The last wheel of a small servo turns the output shaft and takes up to 0.20 N m in a stall, both ways. Heights in mm from its underside.
- Driving pinion: hardened steel, 8 teeth, module 0.3, 20°, shift +0.5, centres 5.55 apart; ratio 8:29.
- Shaft: brass with splined lands, 5.04 across, pressed in from below. Its head is 5.3 across with a 45° shoulder.
- A 1.0 cross pin at height 2.7 locks wheel and shaft; both are drilled together. It stands out on one side to 4.6 from the axis, as the stop pin: at mid-travel it points away from the fixed boss, and two shoulders of the case catch it 90° to each side.
- Ball bearing above, from 3.80; its inner ring is 6.7 across. Only that ring may be touched.
- Another wheel ends at -0.4. A fixed boss starts at 2.3, 4.25 from the axis.
- Backlash here counts fully at the arm: 0.03 at most.
- 100,000 a year.

Here the teeth carry 0.20 / 0.00435 = 46 N. If one tooth takes it all at the tip, 46 x 0.615 / (2.0 x 0.417² / 6) is about 490 MPa. That rules out brass. The wheel is 42CrMo4 at about 30 HRC as sold: strong enough, and still soft enough to drill together with the shaft.

The face is 2.0 mm, which passes 0.3 mm under the fixed boss. Backlash is 0.025 mm.

Above the teeth a 7.0 mm collar gives 1 mm of steel round the shaft for the cross pin's 0.985 mm hole. The collar ends in a 6.0 mm thrust face, 0.05 mm under the bearing, so it meets only the inner ring. The bore is 5.0 mm, 0.04 mm tight on the shaft, with a 45° countersink below. The shaft's head seats there and can't be pulled through by the arm.

CAD program (CadQuery, mm):

```python
"""Output gear. Wheel and collar, with a thrust face for the bearing's inner ring; the stop pin's hole is on +X."""

import math
import cadquery as cq

DECK_Z = 14.55
PRESSURE_ANGLE, DEDENDUM = 20, 1.25
ROOT_RISE = 0.2
WHEEL_4 = dict(module=0.3, count=29, shift=-0.5, addendum=1, backlash=0.025)
FACE_1, FACE_2, FACE_3, FACE_4 = 0.8, 0.8, 1.2, 2.0
FILM, WHEEL_GAP = 0.05, 0.4
PAD_H = 0.2
GEAR_1_Z = DECK_Z + PAD_H + FILM
GEAR_2_Z = GEAR_1_Z + FACE_1 + WHEEL_GAP
GEAR_3_Z = GEAR_2_Z + FACE_2 + WHEEL_GAP
OUTPUT_Z = GEAR_3_Z + FACE_3 + WHEEL_GAP
BEARING_Z = 22.6
OUTPUT_BORE = 5.0
HEAD_SINK = 0.6
COLLAR_D, COLLAR_L, THRUST_D, THRUST_H = 7.0, BEARING_Z - FILM - OUTPUT_Z, 6.0, 0.15
STOP_PIN_Z = 21.5
STOP_PIN_HOLE = 0.985


def tip_d(module, count, shift, addendum):
    return module * (count + 2 * (addendum + shift))


def gear_outline(module, count, shift, addendum, backlash, dedendum=DEDENDUM, root_rise=ROOT_RISE):
    """Involute spur teeth with round roots, the first one on +X."""
    alpha = math.radians(PRESSURE_ANGLE)
    pitch_r, tip_r = module * count / 2, tip_d(module, count, shift, addendum) / 2
    base_r, root_r = pitch_r * math.cos(alpha), pitch_r + (shift - dedendum) * module
    thickness = module * (math.pi / 2 + 2 * shift * math.tan(alpha)) - backlash
    round_r = root_r + root_rise * module
    start_r = max(base_r, round_r)

    def polar(r, angle):
        return r * math.cos(angle), r * math.sin(angle)

    def flank(r, tooth, side):
        roll = math.acos(min(base_r / r, 1))
        half = thickness / (2 * pitch_r) + math.tan(alpha) - alpha - math.tan(roll) + roll
        return polar(r, 2 * math.pi * tooth / count + side * half)

    # Two arcs follow each involute
    radii = [start_r + (tip_r - start_r) * share for share in (0, 0.1, 0.3, 0.65, 1)]
    outline = cq.Workplane("XY").moveTo(*flank(round_r, 0, -1))
    for k in range(count):
        rise = [flank(r, k, -1) for r in radii]
        fall = [flank(r, k, 1) for r in reversed(radii)]
        if round_r < base_r:
            outline = outline.lineTo(*rise[0])
        outline = (
            outline.threePointArc(rise[1], rise[2])
            .threePointArc(rise[3], rise[4])
            .threePointArc(polar(tip_r, 2 * math.pi * k / count), fall[0])
            .threePointArc(fall[1], fall[2])
            .threePointArc(fall[3], fall[4])
        )
        if round_r < base_r:
            outline = outline.lineTo(*flank(round_r, k, 1))
        outline = outline.threePointArc(
            polar(root_r, 2 * math.pi * (k + 0.5) / count), flank(round_r, k + 1, -1)
        )
    return outline.close()


collar = cq.Workplane("XY").circle(COLLAR_D / 2).extrude(COLLAR_L - THRUST_H)
thrust = cq.Workplane("XY").circle(THRUST_D / 2).extrude(COLLAR_L)
stop_pin_hole = (
    cq.Workplane("YZ")
    .center(0, STOP_PIN_Z - OUTPUT_Z)
    .circle(STOP_PIN_HOLE / 2)
    .extrude(COLLAR_D)
)

gear = (
    gear_outline(**WHEEL_4)
    .extrude(FACE_4)
    .union(collar)
    .union(thrust)
    .faces("<Z")
    .workplane(origin=(0, 0, 0))
    .cskHole(OUTPUT_BORE, OUTPUT_BORE + 2 * HEAD_SINK, 90)
    .cut(stop_pin_hole)
)

result = gear
```
